A robot's plastic cover breathes through eight thin membranes. This part shields them from outside.

- Datum: middle of the row of vents, on the cover's outer face, which leans back 40° from upright.
- Vents: 10 mm holes, 24 mm apart in one row. The membranes lie behind the 3 mm wall.
- The flat face runs from 14 mm below the datum to 13 mm above. Measured to its sharp corners, it is 247 mm wide at the foot and 212 mm at the top. The side edges are rounded by 10 mm, the top one by 6 mm.
- Air must pass at every vent.
- Gravel and fingers must not reach the membranes, and hose jets should be broken up.
- No load but cleaning. Sun and rain.
- 300 a year.

Fingers and gravel call for narrow openings, air for many of them. Each vent gets two upright slots, 16 x 2 mm, with a 3 mm bar between them down the middle of the hole. About 34 of the hole's 79 mm² stay open. The slots run 3 mm past the hole at each end, so a small error in the panel's height covers nothing. An error of 1 mm sideways costs 4% of the opening.

The slots stand upright to drain the vents. The face leans back, so each hole slopes down toward its membrane, and metal across the hole's foot would dam it. With level slots, 2.5 mm above and below the hole's middle, the lower one's outer lower edge would lie 3.5 x cos 40° - 1.5 x sin 40° = 1.7 mm lower than the datum, the membrane's middle 3 x sin 40° = 1.9 mm. Rain would then stand over about half of the membrane. The upright slots lie 2.5 mm to each side of the hole's middle and end 8 mm below it, past the hole's edge. Their outer lower ends lie 8 x cos 40° - 1.5 x sin 40° = 5.2 mm lower than the datum, and the hole's lip, where they cross it, 4.8 x cos 40° = 3.7 mm. So only the hole's own lip holds water, over less than a quarter of the membrane. 2.5 mm of metal is left above and below the slots.

The part is flat, so it is laser-cut from 1.5 mm 5052 and powder-coated, without any tool. It is glued on, which adds no holes to the cover.

The outline is 21 mm high and follows the face: 243 mm wide at the foot, 212 at the top. Both ends reach 6 to 8 mm onto the cover's rounded side edges, where the adhesive has to fill a wider gap. I accept that for an outline close to the face's own. Its own corners have a 1.5 mm radius.

CAD program (FreeCAD, mm):

```python
"""Vent panel."""

import FreeCAD as App
import Part
from FreeCAD import Vector
from math import radians, sin, tan

SHELL_LEAN = 40
LEAN = tan(radians(SHELL_LEAN))
VENT_T = 1.5
VENT_W = 106
VENT_H = 21
VENT_PITCH = 24
VENT_COUNT = 8


def slot(x, y, length, width):
    """An upright slot with round ends, centred on x, y."""
    r = width / 2
    h = length / 2 - r
    a, b = Vector(x + r, y - h, 0), Vector(x + r, y + h, 0)
    c, d = Vector(x - r, y + h, 0), Vector(x - r, y - h, 0)
    wire = Part.Wire([
        Part.LineSegment(a, b).toShape(),
        Part.Arc(b, Vector(x, y + h + r, 0), c).toShape(),
        Part.LineSegment(c, d).toShape(),
        Part.Arc(d, Vector(x, y - h - r, 0), a).toShape(),
    ])
    return Part.Face(wire).extrude(Vector(0, 0, VENT_T))


VENTS = [((k - (VENT_COUNT - 1) / 2) * VENT_PITCH, 0) for k in range(VENT_COUNT)]

flare = VENT_H * sin(radians(SHELL_LEAN)) * LEAN / 2 + 2
points = [
    Vector(-VENT_W - 2 * flare, -VENT_H / 2, 0),
    Vector(VENT_W + 2 * flare, -VENT_H / 2, 0),
    Vector(VENT_W, VENT_H / 2, 0),
    Vector(-VENT_W, VENT_H / 2, 0),
]
panel = Part.Face(Part.makePolygon(points + points[:1])).extrude(Vector(0, 0, VENT_T))
corners = [e for e in panel.Edges if abs(e.CenterOfMass.z - VENT_T / 2) < 1e-6]
panel = panel.makeFillet(1.5, corners)

# upright, to drain the holes past their lower edge
slots = [slot(x + dx, y, 16, 2) for x, y in VENTS for dx in (-2.5, 2.5)]

result = panel.cut(slots)
Part.show(result)
```
